A damper's rod, 12 mm across and 12.024 mm over its chrome, slides up to 73 mm at each step and needs a bearing at the top of the damper. The part sits on the end of a liner of 25 mm bore and 29 mm outside, and centres it. Measured up from that end, a cover's flat underside lies at 2.5 mm, and its 18 mm bore is free up to the rod seal at 10 mm. As the rod enters it displaces some 7 cm³/s of oil, which must escape from the liner to the space around it. Side load is small, as both damper ends are pinned. Oil is always present. Make 120,000 a year.

The neighbours ask for three diameters on one axis, plus a way out for the oil, and sintering gives all of that in one pressing. I choose bronze, which runs well on chrome in oil.

A spigot 4 mm long enters the liner with 0.1 mm of play. The 2.5 mm flange is clamped between liner and cover, and a boss is pressed into the cover's bore as far as the seal. That makes the bearing 14 mm long, more than the rod's diameter.

The boss is 0.04 mm over the cover's bore, and pressing it in closes the hole by nearly as much. So I ream the loose piece to 12.1 mm: about 0.04 mm of play is left at the seal end and 0.076 at the free end. Two notches, 2.5 mm wide, cut through spigot and flange from a radius of 11 mm outward. They let the oil out at about 1 m/s, with little resistance.

The model, in FreeCAD:

```python
"""Rod guide. The rod's bearing: its flange lies on the liner at z = 0, and its boss is pressed into the cover, behind the rod seal.
That closes the reamed bore by nearly 0.04, and leaves 0.04 of play on the chromed rod."""

import FreeCAD as App
import Part
from FreeCAD import Vector

LINER_D = 29
LINER_WALL = 2
LINER_Z = 28
LINER_L = 112
HEAD_SPIGOT, HEAD_FLANGE, HEAD_BORE, HEAD_NOTCH, ROD_SEAL = 4, 2.5, 12.1, (2.5, 11), (18, 7)
LINER_R = LINER_D / 2 - LINER_WALL
COVER_IN = -9.5
COVER_BOSS = (24, 6.5)
COVER_LIP = (14, 1.5)
HEAD_Z, ROD_SEAL_Z = LINER_Z + LINER_L, COVER_BOSS[1] - COVER_LIP[1] - ROD_SEAL[1]
COVER_Z = HEAD_Z + HEAD_FLANGE - COVER_IN

bore, spigot, boss, top = HEAD_BORE / 2, LINER_R - 0.05, ROD_SEAL[0] / 2 + 0.02, COVER_Z + ROD_SEAL_Z - HEAD_Z
profile = Part.makePolygon([
    Vector(bore, 0, -HEAD_SPIGOT),
    Vector(spigot, 0, -HEAD_SPIGOT),
    Vector(spigot, 0, 0),
    Vector(LINER_D / 2, 0, 0),
    Vector(LINER_D / 2, 0, HEAD_FLANGE),
    Vector(boss, 0, HEAD_FLANGE),
    Vector(boss, 0, top - 0.5),
    Vector(boss - 0.2, 0, top - 0.5),
    Vector(boss - 0.5, 0, top),
    Vector(bore, 0, top),
    Vector(bore, 0, -HEAD_SPIGOT),
])
guide = Part.Face(profile).revolve(Vector(0, 0, 0), Vector(0, 0, 1), 360)

notch_r = HEAD_NOTCH[0] / 2
notch_x = HEAD_NOTCH[1] + notch_r
notch_end = Part.Arc(
    Vector(notch_x, notch_r, -LINER_R),
    Vector(HEAD_NOTCH[1], 0, -LINER_R),
    Vector(notch_x, -notch_r, -LINER_R),
).toShape()
notch_sides = Part.makePolygon([
    Vector(notch_x, -notch_r, -LINER_R),
    Vector(LINER_D, -notch_r, -LINER_R),
    Vector(LINER_D, notch_r, -LINER_R),
    Vector(notch_x, notch_r, -LINER_R),
])
notch = Part.Face(Part.Wire([notch_end] + notch_sides.Edges)).extrude(Vector(0, 0, 2 * LINER_R))
opposite_notch = notch.rotated(Vector(0, 0, 0), Vector(0, 0, 1), 180)

result = guide.cut(notch).cut(opposite_notch)
Part.show(result)
```
